The upper body of a delivery robot stands clear of its base on four supports. This is one of the rear two.

- Below: a flat steel bridge, 5 mm thick, reachable from underneath.
- Above: a flat aluminium deck, 5 mm thick, reachable from above, its underside 123.5 mm over the bridge.
- Beside it: the edge of an electronics shelf, 13 mm from the support's axis.
- Load: up to 400 N down, and 115 N sideways at the deck in a hard stop.
- The deck must come off for repair without disturbing the base.
- Dry indoor air.
- Quantity: 4,000 a year.

A turned rod does the job: two square ends at an exact distance, and a thread in each. I cut 20 mm 6061-T6 bar and face it to 123.5 mm, chamfer the rims by 0.5 mm and tap M6, 14 mm deep, at both ends. The bar's skin stays as delivered.

Each end then has its own screw, so the deck lifts off while the column stays on the bridge.

Strength hardly matters. With both ends clamped, 115 N x 123.5/2 = 7.1 N m, which on 785 mm³ gives 9 MPa. The diameter serves the joints: a face of 9.5 mm radius inside the chamfer lets one central screw resist rocking, since 7.1 N m asks only about 750 N of clamping. It also passes the shelf's edge by 3 mm.

The model, in FreeCAD:

```python
"""Rear column."""

import FreeCAD as App
import Part
from FreeCAD import Vector

WALL = 3
PITCH = {3: 0.5, 4: 0.7, 5: 0.8, 6: 1, 8: 1.25}  # ISO 261 coarse
CHAMFER = 0.5
ROD_THREAD = 14
CASTOR_H = 100
BRIDGE_T = 5
BRIDGE_TOP = CASTOR_H + BRIDGE_T
COLUMN_D = 20
FLOORS = (240, 588)
RUNNER = (20, 3.5)
DECK_TOPS = [floor - WALL - RUNNER[1] for floor in FLOORS]
DECK_T = 5
UP = Vector(0, 0, 1)
DOWN = Vector(0, 0, -1)


def drill(shape, places, d, depth):
    """Holes that go in against each place's z."""
    for point, way in places:
        shape = shape.cut(Part.makeCylinder(d / 2, depth, point, way * -1))
    return shape


def tap_blind(shape, places, d, depth):
    """Blind threads, drilled three pitches deeper."""
    shape = drill(shape, places, d, depth)
    return drill(shape, places, d - PITCH[d], depth + 3 * PITCH[d])


d = COLUMN_D
length = DECK_TOPS[0] - DECK_T - BRIDGE_TOP
thread = 6
depth = ROD_THREAD

rod = Part.makeCylinder(d / 2, length)
rod = rod.makeChamfer(CHAMFER, [e for e in rod.Edges if isinstance(e.Curve, Part.Circle)])
rod = tap_blind(rod, [(Vector(0, 0, length), UP), (Vector(0, 0, 0), DOWN)], thread, depth)

result = rod
Part.show(result)
```
